- Keeps spray and wash water off the power board at a drone's tail. The board carries up to 420 A.
- Datum: middle of the flat metal plate that it closes on; heights from the plate's face.
- The plate is 198 × 152 mm, with M3 nuts at x ±93, y ±45 and at x 0, y ±70. They are pressed in from behind, and their holes are 4.2 mm wide at the face.
- A foam gasket is stuck to the plate: outside 180 × 134 mm, 4 mm wide, 3 mm thick, to be squeezed to 2 mm and no further.
- Board, plugs and bent leads fill ±76 × ±58 mm and stand up to 57 mm high. Two flat grommets on the plate reach out to ±84 mm.
- Hosed down daily, in full sun; opened in the depot with a hex key.
- 500 a year.

With 420 A under it, the cover should insulate and not feed a fire, so I mould it in flame-retardant PC-ABS, in a UV-stabilised grade because of the sun. It is a plain tub with 2.5° of draft that parts at its flange, so the tool needs no slides.

The flange is 196 × 150 mm and 3 mm thick, just inside the plate's edge. The screws pass outside the gasket, so their holes need no seal. Round each hole a 2 mm foot stands on the plate. The screws can then be tightened to a stop, while the foam is squeezed from 3 to 2 mm and the flange isn't bent between them. They get 0.2 N m and no more: the feet are 5.6 mm wide and stand round 4.2 mm holes, on 10.8 mm² each. At 0.2 N m a screw pulls with about 330 N, or 31 MPa on its foot; 0.5 N m would make it 77 MPa and crush the plastic, which yields at about 55. A hand on a plain hex key reaches that with 10 N at 50 mm, so the key is for opening only: the depot closes the cover with a torque screwdriver, on a 2 mm hex blade 100 mm long that reaches down beside the tub.

The tub is 62 mm deep with a 2.5 mm roof. On its feet, the inside is 61.5 mm above the plate, which clears the leads by about 4 mm. Its mouth, 172 × 126 mm, starts at the gasket's inner edge and leaves over 4 mm round board and leads, and 2 mm beside the grommets.

The model, in build123d:

```python
"""Tail cover. Origin in the middle of the flange's underside, 2 above the plate's face; z points away from the plate."""

import math
from build123d import *

WALL = 2.5
SQUEEZED = 2
TAIL_COVER = (196, 150, 62)
TAIL_RIM = (8, 12)
TAIL_CORNER = 19
TAIL_SCREWS = [(x, z) for x in (-93, 93) for z in (-45, 45)] + [(0, -70), (0, 70)]
SUB = Mode.SUBTRACT


def tan(degrees):
    return math.tan(math.radians(degrees))


def facing(at, way):
    """The place at a point, with z along a way."""
    return Location(Plane(at, z_dir=way))


def pegs(d, places, z0, z1, mode=Mode.ADD, to=None):
    """Upright cylinders or cones, of diameter d at z0."""
    with Locations(*(facing((x, y, (z0 + z1) / 2), (0, 0, z1 - z0)) for x, y in places)):
        if to is None:
            Cylinder(d / 2, abs(z1 - z0), mode=mode)
        else:
            Cone(d / 2, to / 2, abs(z1 - z0), mode=mode)


def rounded(x0, x1, y0, y1, radius, plane=Plane.XY):
    face = Face.make_rect(x1 - x0, y1 - y0)
    return plane * Pos((x0 + x1) / 2, (y0 + y1) / 2) * (face.fillet_2d(radius, face.vertices()) if radius else face)


def tub(x0, x1, y0, y1, radius, z0, z1, draft, mode=Mode.ADD, plane=Plane.XY, at=((0, 0),)):
    """A rounded block that has these sizes at z0, and narrows by its draft toward z1; a copy at each place."""
    lean = abs(z1 - z0) * tan(draft)
    block = loft([rounded(x0, x1, y0, y1, radius, plane.offset(z0)), rounded(x0 + lean, x1 - lean, y0 + lean, y1 - lean, radius and max(radius - lean, 0.3), plane.offset(z1))], ruled=True, mode=Mode.PRIVATE)
    with Locations(*at):
        add(block, mode=mode)


w, h, deep = TAIL_COVER[0] / 2, TAIL_COVER[1] / 2, TAIL_COVER[2]
with BuildPart() as cover:
    tub(-w, w, -h, h, 10, 0, 3, 3)
    inner, outer = TAIL_RIM[1], TAIL_RIM[1] - 2.2
    tub(outer - w, w - outer, outer - h, h - outer, TAIL_CORNER - outer, 3, deep, 2.5)
    tub(inner - w, w - inner, inner - h, h - inner, TAIL_CORNER - inner, 0, deep - WALL, 2.5, SUB)
    pegs(5.8, TAIL_SCREWS, 0, -SQUEEZED, to=5.6)
    pegs(3.4, TAIL_SCREWS, -SQUEEZED, 3, SUB)

result = cover.part
```
